On a hollow motor shaft, one nut clamps the bearings and also carries the magnet ring that an angle sensor reads. Heights in mm are from the rear bearing's back face.
- Shaft: M17×0.5 thread, ending at 1.9 with a 0.3 chamfer; bore Ø14.6 stays open.
- Clamp only the inner ring, Ø17 to Ø18.8. The fixed outer ring starts at Ø21.4.
- Tightening torque is 5 N·m, from behind, before the magnet goes on.
- Magnet ring: bore 19, outside 24, height 1.5, glued on. It must turn 0.4 clear of a fixed floor at height 0 and of a circuit board at 2.3.
- It turns at up to 2,700 rpm, at temperatures up to 90 °C.
- 1,500 pieces a year.

Only 1.9 mm of height is free, so clamping, tightening and carrying the magnet share one small ring. Free-cutting brass C360 takes a clean fine thread. Seat face and thread are turned in one chucking, which keeps them square, so the nut does not tilt the bearing.

A flange 0.4 thick and Ø20.6 sits at the bearing side. It presses on the inner ring, passes 0.4 inside the outer ring, and is the shelf that sets the magnet 0.4 above the floor. Above it the body is Ø18.9, which leaves 0.05 for glue in the magnet's bore. The top is level with the magnet, 0.4 below the board.

There is no room for flats outside, so four slots, 2.0 wide and 1.0 deep, take a face spanner. At 5 N·m each bears 5,000/(4 × 9) = 139 N on 0.9 mm², the chamfer taken off, or about 154 MPa.

The model, in build123d:

```python
"""Ring nut."""

from build123d import *

LEAD_IN = 0.3
EDGE = 0.1
GLUE = 0.05  # bond line
JOURNAL_R = 8.5
BEARING_W = 4.0
REAR_BEARING_Z = 11.7
SHAFT_END_Z = 17.6
NUT_Z = REAR_BEARING_Z + BEARING_W
NUT_L = SHAFT_END_Z - NUT_Z
TARGET_BORE_R = 9.5
NUT_R, NUT_FLANGE_R, NUT_FLANGE_T = TARGET_BORE_R - GLUE, 10.3, 0.4
NUT_SLOTS, NUT_SLOT_W, NUT_SLOT_DEPTH = 4, 2.0, 1.0  # for a face spanner; they bear 10 N m
UPRIGHT = (Align.CENTER, Align.CENTER, Align.MIN)


def section(points):
    """The half section of a round piece, from (radius, z) corners."""
    with BuildSketch(Plane.XZ) as half:
        with BuildLine():
            Polyline(*points, close=True)
        make_face()
    return half.sketch


with BuildPart() as nut:
    revolve(section([
        (JOURNAL_R, 0), (NUT_FLANGE_R - EDGE, 0), (NUT_FLANGE_R, EDGE), (NUT_FLANGE_R, NUT_FLANGE_T), (NUT_R, NUT_FLANGE_T),
        (NUT_R, NUT_L - LEAD_IN), (NUT_R - LEAD_IN, NUT_L), (JOURNAL_R, NUT_L),
    ]), Axis.Z)
    with Locations((0, 0, NUT_L - NUT_SLOT_DEPTH)), PolarLocations(NUT_R, NUT_SLOTS):
        Box(2 * NUT_SLOT_W, NUT_SLOT_W, NUT_SLOT_DEPTH, align=UPRIGHT, mode=Mode.SUBTRACT)

result = nut.part
```
